Where two cables leave a motor's cable block, something must close the opening round them and keep them from rattling. Separate stops take any pull on the cables.

- Cables: round jackets, 6 and 4.6 mm, side by side with middles 7 mm apart and 4.3 mm above the motor's flat top; seen from outside, the thick one is 3.1 mm right of the opening's middle and the thin one 3.9 mm left
- Both come with plugs already fitted, far wider than their jackets
- Block: its wall, 1.6 mm thick and 1.8 mm at the foot, has an opening 14 mm wide and 8.3 mm high, open at the bottom, where the motor's top closes it
- Behind the wall: 9.4 mm of height, 15.3 mm of width at the top and 15.6 mm at the foot, and 2.7 mm of length before the stops
- The block is pressed down last, by screws
- Dust and traces of oil
- 20,000 a year

The cables can't be threaded through a hole, because their plugs are on. So each hole has a 0.4 mm slit down to the flat underside, and the cables are laid in from below. That needs a soft piece, and oil points to nitrile, moulded in one.

The holes are 0.4 mm smaller than the jackets, 5.6 and 4.2 mm, so they pinch. The body is 14 mm wide and 8.6 mm high in an opening of 8.3 mm. Screwing the block down squeezes it by 0.3 mm and closes the slits.

A lip behind the wall, 2.6 mm long and 0.6 mm wider on each side, keeps the grip from being drawn out. It is 9.7 mm high in 9.4 mm of room, so it is squeezed as well. The whole piece is 5 mm long. The mould parts at the lip, and both halves have 1° of draft.

CAD program (FreeCAD, mm):

```python
"""Cable grip. z along the cables and outward, y up from the motor's flat top; the lip below z = 0 lies behind the block's wall.
The cables' x is counted the other way, so it changes sign here."""

import math
import FreeCAD as App
import Part
from FreeCAD import Vector

DRAFT_LONG = 1  # degrees
BLOCK_H = 11
BLOCK_WALL = 1.6
GRIP_W, GRIP_H, GRIP_L, GRIP_LIP, GRIP_LIP_L, GRIP_R = 14, 8.6, 5, 0.6, 2.6, 2  # rubber cable grip
GRIP_SQUEEZE, GRIP_PINCH = 0.3, 0.4  # by the block, and on each jacket
GRIP_SLIT = 0.4
MOTOR_CABLE_D = 6
MOTOR_CABLE_X = -3.1
ENCODER_CABLE_D = 4.6
ENCODER_CABLE_X = 3.9
JACKETS = ((MOTOR_CABLE_X, MOTOR_CABLE_D), (ENCODER_CABLE_X, ENCODER_CABLE_D))


def outline(wide, high, z, inset):
    """The grip's wire at z, with leaning sides and round upper corners, drawn in by inset."""
    slant = math.radians(DRAFT_LONG)
    half = wide / 2 + lean(high - inset, DRAFT_LONG) - inset / math.cos(slant)
    # the corner's centre stays in place, only its radius shrinks
    cx = wide / 2 + lean(GRIP_R, DRAFT_LONG) - GRIP_R / math.cos(slant)
    cy = high - GRIP_R
    radius = GRIP_R - inset

    def corner(side, angle):
        return Vector(side * (cx + radius * math.cos(angle)), cy + radius * math.sin(angle), z)

    middle, top = (slant + math.pi / 2) / 2, math.pi / 2
    low_left, low_right = Vector(-half, inset, z), Vector(half, inset, z)
    return Part.Wire([
        Part.LineSegment(low_left, low_right).toShape(),
        Part.LineSegment(low_right, corner(1, slant)).toShape(),
        Part.Arc(corner(1, slant), corner(1, middle), corner(1, top)).toShape(),
        Part.LineSegment(corner(1, top), corner(-1, top)).toShape(),
        Part.Arc(corner(-1, top), corner(-1, middle), corner(-1, slant)).toShape(),
        Part.LineSegment(corner(-1, slant), low_left).toShape(),
    ])


def lean(height, draft):
    return abs(height) * math.tan(math.radians(draft))


def drafted(wide, high, z0, z1):
    """The outline, laid at z0 and drawn to z1, narrowing on its way."""
    return Part.makeLoft([outline(wide, high, z0, 0), outline(wide, high, z1, lean(z1 - z0, DRAFT_LONG))], True, True)


grip = drafted(GRIP_W, GRIP_H, 0, GRIP_L - GRIP_LIP_L)
grip = grip.fuse(drafted(GRIP_W + 2 * GRIP_LIP, BLOCK_H - BLOCK_WALL + GRIP_SQUEEZE, 0, -GRIP_LIP_L))
for x, d in JACKETS:
    grip = grip.cut(Part.makeCylinder((d - GRIP_PINCH) / 2, 2 * GRIP_L, Vector(-x, GRIP_H / 2, -GRIP_L)))
    grip = grip.cut(Part.makeBox(GRIP_SLIT, GRIP_H / 2 + 1, 2 * GRIP_L, Vector(-x - GRIP_SLIT / 2, -1, -GRIP_L)))

result = grip.removeSplitter()
Part.show(result)
```
